- Spacer post between the two plates of a drone's centre frame. A battery tray also hangs from its lower end.
- The plates' inner faces are 48 mm apart, set by other parts.
- From above, an M4 × 10 screw passes a 3 mm plate. From below, an M4 × 12 screw passes 4.5 mm of plate and tray. Both clearance holes are 4.5 mm.
- Worst load: 500 N of pull along the axis, when a rescue parachute opens.
- A neighbouring bar ends 7 mm from the axis.
- Outdoor use with some damp.
- Eight per aircraft, 800 a year.

This is a plain round post, turned from aluminium 6061-T6 bar and faced to 48 mm. Its length must agree with the plates' spacing, or the screws would bow them.

A diameter of 9 mm leaves 2.5 mm of wall round an M4 thread and stays 2.5 mm clear of the neighbouring bar. At the threaded ends the section is π/4 × (9² − 4²) = 51 mm², so 500 N gives only 10 MPa. The diameter is set by the thread and by the seat round the 4.5 mm holes.

Both ends have the same M4 thread, 11 mm deep, so the post fits either way up. The screws reach in 7 and 7.5 mm and cannot bottom. A 0.3 mm chamfer takes the burr off each rim.

The part in CadQuery (millimetres):

```python
"""Standoff."""

import math
import cadquery as cq

PITCH = {2.5: 0.45, 3: 0.5, 4: 0.7, 5: 0.8, 6: 1.0}
DRILL_POINT = 140
ROOT_HALF = 24
STANDOFF_D = 9


def drilled(d, depth):
    """Blind holes that end in the drill's point."""
    point = d / 2 / math.tan(math.radians(DRILL_POINT / 2))
    return (
        cq.Workplane("XZ")
        .polyline([(0, 0), (d / 2, 0), (d / 2, depth), (0, depth + point)])
        .close()
        .revolve(360, (0, 0), (0, 1))
    )


def tapped(m, depth):
    """Blind threads, drilled two pitches deeper."""
    thread = cq.Workplane("XY").circle(m / 2).extrude(depth)
    return thread.union(drilled(m - PITCH[m], depth + 2 * PITCH[m]))


POST_THREAD = 11
d = STANDOFF_D
length = 2 * ROOT_HALF

hole = tapped(4, POST_THREAD)

result = (
    cq.Workplane("XY")
    .circle(d / 2)
    .extrude(length)
    .edges("%CIRCLE")
    .chamfer(0.3)
    .cut(hole)
    .cut(hole.mirror("XY").translate((0, 0, length)))
)
```
